- Fixed axle of a belt idler that spins at about 4,700 rpm on two ball bearings.
- Datum: the idler's middle, z along the axle.
- Bearings: 25 mm bore, 15 mm wide, centred at z ±18.5; spacers fill the way to the fork.
- Fork: two arms, from z ±53 to ±65, with half-round notches of 25 mm that are open to the rear. Each has an M6 thread, 14 mm deep, in the bottom of its notch at z ±59.
- The idler must come out rearward with its axle.
- Load: up to 860 N of belt tension, forward into the notches.
- Abrasive dust. 120 a year.

Ground 25 mm shafting already has the fit that the bearings want, so I leave its surface alone. The bar is cut to length, its ends are turned and chamfered, and two cross holes are added.

An M6 screw through each hole pulls the axle into its notch. The counterbores are 11 mm wide and 7 mm deep, which sinks the heads.

The length is 134 mm, 2 mm past the fork at each end. At 130 mm only 0.5 mm of metal would remain between a counterbore and the axle's end; now there are 2.5 mm.

Each bearing carries 430 N, 40.5 mm from the screw. The bending stress is 430 x 40.5 / 1,534 = 11 MPa, so the bearings' bore sets the diameter, not strength. The cross holes lie at the supports, where the bending has run out.

The model, in CadQuery:

```python
"""Idler axle."""

import cadquery as cq

CLEAR = {3: 3.4, 4: 4.5, 5: 5.5, 6: 6.6, 8: 9, 10: 11, 12: 13.5, 16: 17.5}

FORK_W = 130
FORK_ARM = 12
IDLER_BEARING = (25, 52, 15)
AXLE_HOLES = [(0, s * (FORK_W - FORK_ARM) / 2) for s in (-1, 1)]

axle = (
    cq.Workplane("XY")
    .cylinder(FORK_W + 4, IDLER_BEARING[0] / 2)
    .faces("|Z")
    .edges()
    .chamfer(0.5)
)
axle = (
    axle.copyWorkplane(cq.Workplane("YZ", origin=(IDLER_BEARING[0] / 2, 0, 0)))
    .pushPoints(AXLE_HOLES)
    .cboreHole(CLEAR[6], 11, 7)
)

result = axle
```
